- Senses whether a switchgear panel's cable door is on. With the door off it must bar the switching port and lock the main shaft against closing.
- Datum: the main shaft's axis (x right, z up) and the frame's face (out, towards the operator).
- Guides: two 8 mm posts at x 48, z 60 and -130. The free space on them is 98 to 101.4 out.
- Door: its grip's top is at z -226, 3 to 72 out; under the feeler a tongue carries it back to 1 mm behind the frame's face. The door comes off, and goes back on, 17 mm higher, moving straight out or in.
- Travel: 18 mm down with the door off.
- Port: centre x 100, z -116; the handle's cross pin reaches 14 mm from it.
- Shaft lock: on the shaft, a part ring of radii 30 to 36 mm, 86 to 90 out, with a solid sector at one end. Over the shaft, a tab must stand outside it with the door on and inside it when dropped. With the switch earthed, the ring's free end is 4 mm to the right of the axis, and the tab drops past it. From open towards closed, the sector runs against the tab.
- Return spring: 10 mm across, at x 48, 85.5 out, hooked at z 143; 17 N.
- 1,800 a year.

One bent sheet can do all three jobs, so nothing needs joining or adjusting. I cut it from 3 mm galvanised steel, which runs between shutter and clips with 0.2 mm to spare at each face.

Two slots, 8.3 wide, let it fall 18 mm and rise as far with the door. Its foot rests on the grip. When the door returns, the grip is 17 mm high and the feeler 18 mm low, so the ramp above the foot has to lift it 35 mm; it is 35.5 high, at about 33°.

The flag's lower edge is at z -99, 3 mm above the handle's cross pin. Dropped, it spans -117 to -104 and blocks the port. The lock tab is 7 mm high and clears the ring by 2.5 mm, above it or inside it. Ear and tab are bent over a narrow die. The ear's neck is cut to 6 mm, and the spring hooks round it.

The model, in FreeCAD:

```python
"""Door feeler. Stands on the door's grip. With the door off its spring pulls it down: its flag bars the switching port, and its tab locks the main shaft against closing.
The door lifts it again by its ramp. y runs back from the frame's face, so out is -y."""

import math
import FreeCAD as App
import Part
from FreeCAD import Vector

SHEET = 2  # the shutter and the door's grip; sheet is bent at an inside radius of its thickness
SEAM = 0.5  # the lock tab reaches so far past the ring
AXIS_Z = 1190
END_PLAY = 0.2
DOOR_Z = (42, 962)
DOOR_LIFT = 17
SHUTTER_OUT = 96
SHUTTER_X = (38, 114)
SHUTTER_CRANK_OUT = 86
GUIDES = ((48, 60), (48, -130))
GUIDE_SLOT = 8.3
FEELER_W, FEELER_T, FEELER_X, FEELER_DROP, FEELER_FLAG, FEELER_KNEE, FEELER_TOE = 20, 3, 70, 18, (-99, -86), -189, (45, 30)
FEELER_TOP, FEELER_EAR, FEELER_NECK = 143, 76, 6  # the ear for its spring: height, out of its end, width under the hook
FEELER_SPRING = (10, 1.1)
FEELER_SPRING_OUT = 85.5
LOCK_TAB = (38.5, 45.5)

FEELER_OUT = SHUTTER_OUT + SHEET + END_PLAY


def side(x):
    """Sketch plane y, z; it extrudes to the right."""
    return App.Placement(Vector(x, 0, 0), App.Rotation(Vector(1, 1, 1), 120))


def outline(points):
    """A polygon; a third number rounds that corner."""
    corners = []
    for before, here, after in zip([points[-1], *points[:-1]], points, [*points[1:], points[0]]):
        at, r = Vector(here[0], here[1], 0), here[2]
        if not r:
            corners.append((at,))
            continue
        u = (Vector(before[0], before[1], 0) - at).normalize()
        v = (Vector(after[0], after[1], 0) - at).normalize()
        half = u.getAngle(v) / 2
        corners.append((at + u * (r / math.tan(half)), at + (u + v).normalize() * (r / math.sin(half) - r), at + v * (r / math.tan(half))))
    edges = []
    for corner, following in zip(corners, [*corners[1:], corners[0]]):
        if len(corner) == 3:
            edges.append(Part.Arc(*corner).toShape())
        if (corner[-1] - following[0]).Length > 1e-6:
            edges.append(Part.LineSegment(corner[-1], following[0]).toShape())
    return Part.Face(Part.Wire(edges))


def folded(points, t):
    """The section of a strip t thick along a centre line, bent at an inside radius of t."""
    ways = [Vector(b[0] - a[0], b[1] - a[1], 0).normalize() for a, b in zip(points, points[1:])]
    faces = {1: [], -1: []}
    for here, u, v in zip(points, [ways[0], *ways], [*ways, ways[-1]]):
        mitre, turn = Vector(-(u + v).y, (u + v).x, 0) * (t / 2 / (1 + u.dot(v))), u.cross(v).z
        for hand, face in faces.items():
            face.append((here[0] + hand * mitre.x, here[1] + hand * mitre.y, 0 if abs(turn) < 1e-9 else t if turn * hand > 0 else 2 * t))
    return outline(faces[-1] + faces[1][::-1])


def slot(x, y, bottom, top, w, depth):
    """An upright slot between two end centres, cut along y."""
    r = w / 2
    a, b = Vector(x - r, y, bottom), Vector(x - r, y, top)
    c, d = Vector(x + r, y, top), Vector(x + r, y, bottom)
    edges = [
        Part.LineSegment(a, b).toShape(),
        Part.Arc(b, Vector(x, y, top + r), c).toShape(),
        Part.LineSegment(c, d).toShape(),
        Part.Arc(d, Vector(x, y, bottom - r), a).toShape(),
    ]
    return Part.Face(Part.Wire(edges)).extrude(Vector(0, depth, 0))


x, y, half = GUIDES[0][0], -FEELER_OUT - FEELER_T / 2, FEELER_W / 2
foot, low = DOOR_Z[1] + SHEET + FEELER_T / 2 - AXIS_Z, GUIDES[1][1] - FEELER_DROP - half
leg = [(y, FEELER_FLAG[1]), (y, FEELER_KNEE), *[(-out, foot) for out in FEELER_TOE]]
stem = [(y, low), (y, FEELER_TOP), (-FEELER_EAR, FEELER_TOP)]

plate = Part.makeBox(FEELER_X - x, FEELER_T, FEELER_FLAG[1] - low, Vector(x, y - FEELER_T / 2, low))
flag = Part.makeBox(SHUTTER_X[1] - x, FEELER_T, FEELER_FLAG[1] - FEELER_FLAG[0], Vector(x, y - FEELER_T / 2, FEELER_FLAG[0]))
strips = []
for middle, line in ((FEELER_X, leg), (x, stem)):
    strip = folded(line, FEELER_T).extrude(Vector(0, 0, FEELER_W))
    strip.Placement = side(middle - half)
    strips.append(strip)
tab = folded([(x, y), (0, y), (0, SEAM - SHUTTER_CRANK_OUT)], FEELER_T).extrude(Vector(0, 0, LOCK_TAB[1] - LOCK_TAB[0]))
tab.translate(Vector(0, 0, LOCK_TAB[0]))
feeler = plate.multiFuse([flag, *strips, tab]).removeSplitter()

for _, z in GUIDES:
    feeler = feeler.cut(slot(x, y - FEELER_T, z - DOOR_LIFT - 1, z + FEELER_DROP, GUIDE_SLOT, 2 * FEELER_T))

notch_w, notch_l = FEELER_W - FEELER_NECK, FEELER_SPRING[0] + 2 * END_PLAY
for u in (-1, 1):
    corner = Vector(x + u * half - notch_w / 2, -FEELER_SPRING_OUT - notch_l / 2, FEELER_TOP - FEELER_T)
    feeler = feeler.cut(Part.makeBox(notch_w, notch_l, 2 * FEELER_T, corner))

result = feeler
Part.show(result)
```
